Two toothed-belt pulleys of a linear unit are driven by this shaft, which takes up to 43 N m from a coupling at one end. From the shaft's middle, the pulleys sit at 40 mm to each side; they are 54 mm wide, with a 19.05 mm bore and a 6 mm keyway. Two bearings, 15 mm in bore and 9 wide, have their inner faces at 70.5 mm to each side and are kept on by circlips. The coupling's hub has a 14 mm bore and a 5 mm keyway, is 20 mm long, and ends 108 mm from the middle. Each pulley pulls sideways with about 850 N at peak, before the belts' pretension. The drive reverses all day. Yearly need: 80.

The pulleys' bore matches 19.05 mm bright bar, so the long middle stays as drawn and only the ends are turned, in a collet. The shaft is C45, 190 mm long and blackened.

Each end steps down to 15.01 mm for a bearing. That leaves a 2 mm shoulder on the inside, and a 1.1 mm groove outside takes the circlip. One end goes on as a 14 mm stub to 108 mm.

Two keyways, 25 x 6 and 3.5 mm deep, drive the pulleys. There the bending moment is 850 x 35 = 30 N m, or about 80 MPa on the 15.55 mm left under the keyway; pretension and the torque add to that.

The stub is the weak point. Its keyway is 3 mm deep and leaves 11 mm: 43 N m gives about 165 MPa in shear at peak torque. That is below yield for C45 but without much to spare, so it needs an endurance test.

CAD program (CadQuery, mm):

```python
"""Beam drive shaft."""

import cadquery as cq

LEAD_IN = 0.5


def pair(half, middle=0):
    return (middle - half, middle + half)


WIDE = 160
MAST_W = 80
TRACK = 40
BEARING = (15, 32, 9)  # 6002-2RS
BEARING_IN = BEARING[2] + LEAD_IN
SHAFT_D, SHAFT_OUT, STUB_D, STUB_L = 19.05, 2, 14, 28
SHAFT_SEAT = BEARING[0] + 0.01  # m5
KEY_W, KEY_L, KEY_DEEP = 6, 25, 3.5  # DIN 6885 A, under a pulley
STUB_KEY_W, STUB_KEY_L, STUB_KEY_DEEP, STUB_KEY_IN = 5, 16, 3, 10  # DIN 6885 A, under a coupling's hub; its middle from the tip
CLIP_GROOVE = (14.3, 1.1)
PLATE_T = 15.88


def tracks(width):
    return pair(TRACK) if width == WIDE else (0,)


def shaft_steps(width, stub):
    """(diameter, end) of each step of one half of a pulley shaft, outward from its middle."""
    seat = width / 2 - BEARING_IN
    clip = seat + BEARING[2]
    return [(SHAFT_D, seat), (SHAFT_SEAT, clip), (CLIP_GROOVE[0], clip + CLIP_GROOVE[1]), (SHAFT_SEAT, width / 2 + SHAFT_OUT)] + [(STUB_D, width / 2 + stub)] * bool(stub)


def half_outline(width, stub, s):
    """(radius, z) of the corners of one half, from its first shoulder to the axis."""
    steps = shaft_steps(width, stub)
    points = []
    for (d, end), next_d in zip(steps, [d for d, _ in steps[1:]] + [0]):
        points += [(d / 2, s * end), (next_d / 2, s * end)]
    return points


def stub_keys(width, stubs):
    return [s * (width / 2 + stub - STUB_KEY_IN) for s, stub in zip((1, -1), stubs) if stub]


def make_keys(diameter, zs, length, width, deep):
    return (
        cq.Workplane("YZ")
        .workplane(offset=diameter / 2 - deep)
        .pushPoints([(0, z) for z in zs])
        .slot2D(length, width, 90)
        .extrude(deep)
    )


def make_pulley_shaft(width, stubs):
    """Along z; stubs: how far its +z and its -z end stand out for a coupling."""
    upper = half_outline(width, stubs[0], 1)
    lower = half_outline(width, stubs[1], -1)
    shaft = (
        cq.Workplane("XZ")
        .polyline(upper + lower[::-1])
        .close()
        .revolve(360, (0, 0), (0, 1))
        .edges("<Z or >Z")
        .chamfer(LEAD_IN)
        .edges(cq.selectors.RadiusNthSelector(-1))
        .chamfer(LEAD_IN)
    )
    shaft = shaft.cut(make_keys(SHAFT_D, tracks(width), KEY_L, KEY_W, KEY_DEEP))
    for z in stub_keys(width, stubs):
        shaft = shaft.cut(make_keys(STUB_D, [z], STUB_KEY_L, STUB_KEY_W, STUB_KEY_DEEP))
    return shaft


SHAFTS = {"Beam drive shaft": (WIDE, (STUB_L, 0)), "Beam through shaft": (WIDE, (STUB_L, STUB_L)), "Mast drive shaft": (MAST_W, (STUB_L, 0)), "Head drive shaft": (MAST_W, (STUB_L + PLATE_T, 0))}

result = make_pulley_shaft(*SHAFTS["Beam drive shaft"])
```
